The room-side cover hides a clamp plate on a glass pane and is in full view, so it should match brushed stainless door furniture. It carries no load beyond a leaning hand.

Take the door edge, mid-glass and housing mid-height as datum.

- Far cover: outline 152 x 254; its front flange ends 0.4 mm beyond mid-glass. The two should look like one box.
- Clamp plate inside: 149.2 x 251.2, its face 18.5 from mid-glass, with 1 mm foam tape on it.
- Glass: up to 12.7 thick, entering from top, bottom and rear; it begins 99 above and below the middle. Metal must stay off it.
- Faceplate in the door edge: 31.8 x 123.8, corners R4, centred 10.5 up.
- Lip, centred 10.5 up: 83 high back to 19.5 from the edge, then 61 high back to 31. It stands out through the cover.

We need 3,000 a year. There is no deep-drawing press, and our brake cannot close corners.

A tray folded from 1 mm stainless 304 gives the brushed look and needs no drawing tool. The outline follows the far cover at 152 x 254 mm, and the front flange stops 0.4 mm short of mid-glass, leaving a 0.8 mm seam.

Top, bottom and rear flanges stop 7.5 mm from mid-glass, which leaves 1.15 mm beside the thickest pane. The front flange reaches the seam only over the middle 190 mm, where there is no glass.

Openings for faceplate and lip have 0.4 mm of play all round. The lip's notch runs out through the front flange, so the lip can slide in from the door edge with the cover in place.

Every bend has a 1 mm inside radius. Each corner has a 2 mm relief, which stays visible; that is the price of folding on this brake. Tape holds the tray, so the face has no screws.

The model, in FreeCAD:

```python
"""Near cover."""

import FreeCAD as App
import Part
from FreeCAD import Vector

WIDTH, HEIGHT, THICK = 152, 254, 41
SLOT_W, SLOT_D = 15, 32  # the glass slot
STRIKE_UP = 10.5  # the strike's middle above the housing's
SHEET, BEND_R, SEAM = 1, 1, 0.8
RELIEF, CORNER_GAP = 2, 0.2  # folded corners keep a relief and a gap
PLAY = 0.4  # round what stands in a cover
BLOCK_Z = HEIGHT / 2 - SLOT_D
FACE_W = 31.8
FACE_H = 123.8
FACE_R = 4
LIP_H = 83
LIP_BACK = -19.5
HOOD_H = 61
HOOD_X = -31
HOOD_R = 3


def about(middle, size):
    return middle - size / 2, middle + size / 2


def block(xs, ys, zs):
    """A box by its sides."""
    return Part.makeBox(
        xs[1] - xs[0], ys[1] - ys[0], zs[1] - zs[0], Vector(xs[0], ys[0], zs[0])
    )


def round_front(shape, radius):
    """Fillet the edges of the face nearest the viewer."""
    front = min(shape.Faces, key=lambda f: f.CenterOfMass.y)
    return shape.makeFillet(radius, front.Edges)


def round_along(shape, axis, radius):
    """Fillet the edges that run along an axis."""
    edges = [e for e in shape.Edges if abs(e.tangentAt(e.FirstParameter).dot(axis)) > 0.99]
    return shape.makeFillet(radius, edges)


def cover():
    """A tray whose front flange reaches the seam between the glass slots."""
    outside = -THICK / 2
    tray = round_front(
        block((-WIDTH, 0), (outside, -SEAM / 2), about(0, HEIGHT)),
        BEND_R + SHEET,
    )
    inside = round_front(
        block(
            (SHEET - WIDTH, -SHEET),
            (outside + SHEET, SHEET),
            about(0, HEIGHT - 2 * SHEET),
        ),
        BEND_R,
    )

    # glass slot
    flange = block((-SHEET, 0), about(0, SLOT_W), (-BLOCK_Z, BLOCK_Z))
    slot = block((-WIDTH, 0), about(0, SLOT_W), about(0, HEIGHT)).cut(flange)

    # corners
    reliefs = [
        block(about(x, 2 * RELIEF), about(outside, 2 * RELIEF), about(z, 2 * RELIEF))
        for x in (-WIDTH, 0)
        for z in about(0, HEIGHT)
    ]
    gaps = [
        block(about(x, CORNER_GAP), about(outside, THICK), about(z, 2 * SHEET))
        for x in about(-WIDTH / 2, WIDTH - 2 * SHEET - CORNER_GAP)
        for z in about(0, HEIGHT)
    ]

    face = round_along(
        block(
            (-SHEET, 0),
            about(0, FACE_W + 2 * PLAY),
            about(STRIKE_UP, FACE_H + 2 * PLAY),
        ),
        Vector(1, 0, 0),
        FACE_R + PLAY,
    )
    return tray.cut(inside).cut(slot).cut(reliefs).cut(gaps).cut(face)


def lip_notch():
    lip = round_along(
        block((LIP_BACK - PLAY, 10), (-THICK / 2, 0), about(STRIKE_UP, LIP_H + 2 * PLAY)),
        Vector(0, 1, 0),
        1,
    )
    hood = round_along(
        block((HOOD_X - PLAY, 0), (-THICK / 2, 0), about(STRIKE_UP, HOOD_H + 2 * PLAY)),
        Vector(0, 1, 0),
        HOOD_R + PLAY,
    )
    return lip.fuse(hood).removeSplitter()


notch = lip_notch()
result = cover().cut(notch).removeSplitter()
Part.show(result)
```
